Two short shafts carry the damping cylinder of a prosthetic knee, one on each side, and let it rock about 12 degrees in the frame. Taking the cylinder's middle plane as zero, its body has a blind 9.98 mm bore from 13 to 23 mm out, crossed at 17 mm by an M3 thread for a set screw. The frame holds a PTFE-lined bush of 10 mm bore from 23.5 to 32.5 mm. The shaft goes in from outside after the cylinder is in place and has to come out the same way for service; a small cap with a 5 mm stem, 3 mm long, then closes its outer end. The cylinder loads them at every step, with 6.3 kN at most, shared by the two, and in damp air. That makes 2,400 a year.

Half of 6.3 kN acts in the middle of the bush, 5 mm outside the body. That bends the shaft with 3,170 N × 5 mm = 15.8 N m, and a solid 10 mm section sees 161 MPa. Hardened stainless 420 carries this, resists damp and gives the lined bush a hard, ground surface.

The shaft is turned, hardened and ground to one diameter, 20 mm long, so it fills the bore and ends 0.5 mm beyond the bush. Chamfers of 0.6 mm start it in both.

Repeated load could walk a light press fit outward. A groove 3.2 mm wide and 0.5 mm deep, centred 4 mm from the inner end, therefore takes the set screw's tip. An M6 thread in the outer end takes a puller, and later the cap's stem. Its hole stops about 3 mm short of the body's face, so the most bent section stays solid.

The part in build123d (millimetres):

```python
"""Stub shaft, drawn outward along z from its inner end, which lies 13 mm from the cylinder's middle plane. Its thread takes a puller, and its groove the tip of a set screw."""

import math
from build123d import *

TRUNNION_BEARING = (10, 12, 9)
STUB_TIP = 13
STUB_END = 33
STUB_THREAD = 6
STUB_SCREW_Y = 17
STUB_GROOVE = (3.2, 0.5)
CAP_STEM = 3


def turned(*points):
    """Half of a round piece, from (diameter, z) corners."""
    return Face(Wire.make_polygon([(d / 2, 0, z) for d, z in points]))


def stepped(z, *steps, bore=0):
    """Half of a shaft that starts at z: (diameter, z where it ends) for each step."""
    points = [(bore, z)]
    for d, end in steps:
        points += [(d, points[-1][1]), (d, end)]
    return turned(*points, (bore, points[-1][1]))


def rims(part, *places):
    """The round edges at each (diameter, z)."""
    return [e for e in part.edges().filter_by(GeomType.CIRCLE) if any(abs(2 * e.radius - d) < 1e-3 and (e.arc_center - Vector(0, 0, z)).length < 1e-3 for d, z in places)]


def drill(at, along, *steps, point=140, lead=0):
    """Cuts a stepped hole: (diameter, depth) for each step; it starts with a lead-in and ends in the drill's point, as each step of a twist drill (118) does."""
    (d, depth), slope = steps[-1], 1 / math.tan(math.radians(point / 2))
    points = [(0, -0.5), (steps[0][0] + 2 * lead, -0.5), (steps[0][0] + 2 * lead, 0)]
    for k, (size, end) in enumerate(steps):
        start = points[-1][1] + (points[-1][0] - size) / 2 * slope * (point == 118) if k else lead
        points += [(size, start), (size, end)]
    outline = turned(*dict.fromkeys([*points, (0, depth + d / 2 * slope)]))
    add(Plane(at, z_dir=along) * Solid.revolve(outline, 360, Axis.Z), mode=Mode.SUBTRACT)


def tapped(d, pitch, screw):
    """The steps of a blind thread for a screw that goes in so far."""
    return (d, screw + 1.5 * pitch), (round(d - pitch, 1), screw + 3.2 * pitch)


def grooved(d, bore, middle, groove):
    """The steps up to and through a groove (width, depth) in a shaft; its depth is measured from the bore's diameter."""
    return (d, middle - groove[0] / 2), (bore - 2 * groove[1], middle + groove[0] / 2)


with BuildPart() as stub:
    d, length = TRUNNION_BEARING[0], STUB_END - STUB_TIP
    revolve(stepped(0, *grooved(d, d, STUB_SCREW_Y - STUB_TIP, STUB_GROOVE), (d, length)), Axis.Z)
    chamfer(rims(stub, (d, 0), (d, length)), 0.6)
    drill((0, 0, length), (0, 0, -1), *tapped(STUB_THREAD, 1, CAP_STEM), lead=0.3)

result = stub.part
```
